- Driven stub axle of a mower's rear wheel; 60 a year.
- Positions are millimetres from the machine's centreline.
- Two bearing units, bore 25, with set screws: inner rings at 260 to 294 and 362 to 396, races centred at 280 and 376.
- Chain sprocket, bore 25 with an 8 mm keyway, 30 long; its outboard face lies at 328.6.
- Wheel hub, bore 25 with an 8 mm keyway, from 412 to 457, held by a central M12 bolt that reaches 22.5 into the axle.
- The axle enters from below with its sprocket on, through 28 mm slots in plates at 290 to 296 and 362 to 366.
- Loads: 95 N m peak torque, at which the chain pulls 1.8 kN, mostly upward, at 325; at 455, 1,250 N upward and 450 N fore and aft; 165 N sideways at the ground, 210 below the axle.
- Wet grass and mud.

Bending is worst at the outer bearing. The wheel's upward load acts 79 mm outboard of it, and the side load adds 35 N m. With the push, the total is about 138 N m. On 25 mm diameter that is 90 MPa, with 31 MPa of shear from the torque, which C45 carries easily. The chain pulls between the bearings and adds no bending at the outer one; at the sprocket, its 43 N m and the wheel's 65 N m make 108 N m at most.

The keys need the harder steel more. At 95 N m the 25 mm sprocket key presses its seat with about 110 MPa; the 32 mm hub key, with about 80 MPa.

A 30 mm collar between the plates locates two parts at once: the sprocket stops on its inboard face and the outer bearing on the other. It ends just short of the side plate, so only 25 mm diameter passes the slots.

The axle is turned from each end up to the collar, to 24.98 mm so that bearings slide on. The key seats are milled 4 mm deep. An M12 thread 28 mm deep takes the wheel bolt. Zinc plating keeps rust off.

The part in FreeCAD (millimetres):

```python
"""Axle, along z. z = 0 is its inboard end, 257 from the machine's centreline, and +z points to the wheel."""

import math
import FreeCAD as App
import Part
from FreeCAD import Vector

SLIP = 0.02  # off a shaft that slides into bought bearings
WHEEL_X = 455  # half the track
RIM_T = 2
AXLE_D, AXLE_L, AXLE_TAP, COLLAR_D = 25, 200, 28, 30
AXLE_END = WHEEL_X + RIM_T
KEY_W = 8
KEY_SEAT = 4
HUB_KEY_L, HUB_KEY_X = 32, 434
SPROCKET_KEY_L, SPROCKET_KEY_X = 25, 314
TOOTH_W = 7.2
CHAIN_X = 325
UNIT_RING = (-4.3, 29.8)
FRAME_X = 366


def turned(profile):
    """Revolves (radius, z) about z."""
    points = [Vector(r, 0, z) for r, z in profile]
    face = Part.Face(Part.makePolygon(points + points[:1]))
    solid = face.revolve(Vector(0, 0, 0), Vector(0, 0, 1), 360)
    if solid.Volume < 0:
        solid.reverse()
    return solid


def key_seat(shaft_d, z, length, width, depth):
    """A shaft's seat for a round-ended key, toward +x."""
    x, r = shaft_d / 2 - depth, width / 2
    low, high = z - length / 2 + r, z + length / 2 - r
    slot = Part.Wire([
        Part.LineSegment(Vector(x, r, low), Vector(x, r, high)).toShape(),
        Part.Arc(Vector(x, r, high), Vector(x, 0, high + r), Vector(x, -r, high)).toShape(),
        Part.LineSegment(Vector(x, -r, high), Vector(x, -r, low)).toShape(),
        Part.Arc(Vector(x, -r, low), Vector(x, 0, low - r), Vector(x, r, low)).toShape(),
    ])
    return Part.Face(slot).extrude(Vector(depth, 0, 0))


AXLE_R = (AXLE_D - SLIP) / 2
COLLAR = [x - AXLE_END + AXLE_L for x in (CHAIN_X + TOOTH_W / 2, FRAME_X + UNIT_RING[0])]  # sprocket and outer bearing stop on its faces
AXLE = [
    (0, 0), (AXLE_D / 2 - 1, 0), (AXLE_R, 1), (AXLE_R, COLLAR[0]), (COLLAR_D / 2, COLLAR[0]),
    (COLLAR_D / 2, COLLAR[1]), (AXLE_R, COLLAR[1]), (AXLE_R, AXLE_L - 1), (AXLE_D / 2 - 1, AXLE_L), (0, AXLE_L),
]
AXLE_KEYS = [(x - AXLE_END + AXLE_L, length) for x, length in ((SPROCKET_KEY_X, SPROCKET_KEY_L), (HUB_KEY_X, HUB_KEY_L))]


def tapped_hole(diameter, pitch, depth, place):
    """A blind thread down from the place, with its drilled run-out."""
    core, floor = (diameter - pitch) / 2, depth + 3 * pitch
    profile = [(0, 0), (diameter / 2, 0), (diameter / 2, -depth), (core, -depth), (core, -floor), (0, -floor - core * math.tan(math.radians(20)))]
    return turned(profile).translated(place)


axle = turned(AXLE)
axle = axle.cut(tapped_hole(12, 1.75, AXLE_TAP, Vector(0, 0, AXLE_L)))
for z, length in AXLE_KEYS:
    axle = axle.cut(key_seat(AXLE_D, z, length, KEY_W, KEY_SEAT))

result = axle
Part.show(result)
```
